- Carries the valve end of a horizontal vacuum vessel on a floor frame.
- The vessel rests here by a round steel rim, 494 mm in diameter and 70 mm wide. Its axis is level and 294.3 mm above the frame.
- Below it lies a frame cross member, a square S235 tube 50 mm wide with 3 mm walls and a flat top, running square to the vessel's axis. The support stays on it for good.
- Weight to carry: 2 kN.
- The vessel is baked at 150 °C. It then grows about 2.5 mm along its axis and must be free to slide; allow for friction of 0.3.
- The valve end hangs from a hoist, comes in along the vessel's axis for the last 220 mm and is then set down. It must not roll sideways.
- Five a year.

An upright plate with a round cradle does the whole job, so it is one laser-cut piece of S235, 12.7 mm thick and 220 mm wide. The cradle has the rim's own diameter, 494 mm, and spans 200 mm. That is 48° of the rim, enough to centre the vessel as the hoist sets it down and to stop it rolling. A flat of 10 mm remains at each side, so the horns do not end in thin points.

Cold, the pressure is small: 2,000 N over 200 × 12.7 mm is 0.8 MPa. In the bake the rim grows 1.1 mm in diameter, more than the cooler cradle, and rides on the cradle's two upper edges with 1.1 kN on each. A strip 0.4 mm wide carries that at the yield strength of 235 MPa, so the edges only flatten a little. Sliding decides the thickness more than weight does. Friction on these edges, 0.3 × 2.2 kN = 0.66 kN, acts 68 mm above the weld, a moment of 45 N m. Across a foot of 220 × 12.7 mm this gives 8 MPa, so the plate needs no ribs. The 12.7 mm foot stands well inside the 50 mm cross member, with room for a fillet weld on both sides. The tube's 3 mm wall is stressed more than the plate: taken as a strip that spans 47 mm and merely rests at its ends, it bends under 9.1 N and 204 N mm for each millimetre of foot, which gives (107 + 102) / 1.5 = 140 MPa. That is still below 235 MPa.

CAD program (CadQuery, mm):

```python
"""Valve saddle, drawn lying down: y is up, z runs along the vessel's axis, and the origin is the middle of the foot."""

from math import cos, radians, sin, sqrt
import cadquery as cq

ARM_Z = 1045
GATE_WAY = 45
GATE_ARM = 200
TOP_Z = 680
SADDLE_T = 12.7


def polar(r, angle):
    return r * cos(radians(angle)), r * sin(radians(angle))


VALVE_CENTRE = polar(GATE_ARM / 2, GATE_WAY)

d = 494  # DN420 flange
height = ARM_Z - VALVE_CENTRE[1] - TOP_Z

bore = cq.Workplane("XY").center(0, height).circle(d / 2).extrude(SADDLE_T, both=True)

plate = (
    cq.Workplane("XY")
    .box(220, height - sqrt(d * d / 4 - 100 ** 2), SADDLE_T, centered=(True, False, True))
    .cut(bore)
)

result = plate
```
